A line shaft drives two chains that push a carriage in and out. It is split at the machine's centre line, and one part must serve as either half.

Distances from the centre line:
- rigid sleeve coupling, bore 25, reaching 50 mm into each half;
- worm gearbox on one half only, hollow shaft 25 bore, 112 long, centred at 300;
- chain wheel, bore 25, hub from 812 to 854;
- bearings, bore 25: at 190, 410 and 900 on the gearbox half, only at 900 on the other; the last one's collar ends at 922;
- a chain guard's inner face at 928.

All hubs take 8 x 7 mm parallel keys. At the peak each chain pulls 1.9 kN and takes 115 N m; the gearbox's reaction of 1.4 kN falls between 190 and 410. Start-stop duty, indoors. Need: 120 halves a year.

Every bore is 25 mm, so bright C45 bar of that size needs no turning. It is sawn to 924 mm, from 1 mm off the centre line to 925, which fills the last bearing's collar and stays 3 mm off the guard.

Three keyseats, 8 wide and 4 deep, are milled in one line: 40 long at 27 for the coupling, 70 long at 300 for the gearbox, and 40 long at 832 for the chain wheel. The half without a gearbox has the middle seat too. It goes unused, but there is only one part to make and stock.

That half is also the harder loaded, as its next bearing is across the coupling. The chain bends it by 1.9 kN x 80 x 1,010 / 1,090 = 141 N m. On 1.25 cm³ at the keyseat that is 113 MPa, with 41 MPa of torsion, which C45 takes easily.

The model, in CadQuery:

```python
"""Cross shaft. Either half, from the coupling outward."""

import cadquery as cq

SIDE_Y = 900
SHAFT_D = 25
KEY_W = 8
KEY_SEAT = 4
CHAIN_Y = 820
CROSS_END = SIDE_Y + 25
CROSS_BOX_Y = 300
COUPLING_GAP, COUPLING_KEY = 1, 27


shaft = (
    cq.Workplane("YZ", origin=(COUPLING_GAP, 0, 0))
    .circle(SHAFT_D / 2)
    .extrude(CROSS_END - COUPLING_GAP)
)

keyseats = (
    cq.Workplane("XY", origin=(0, 0, SHAFT_D / 2 - KEY_SEAT))
    .pushPoints([(COUPLING_KEY, 0), (CHAIN_Y + 12, 0)])
    .slot2D(40, KEY_W)
    .pushPoints([(CROSS_BOX_Y, 0)])
    .slot2D(70, KEY_W)
    .extrude(SHAFT_D / 2)
)

result = shaft.cut(keyseats)
```
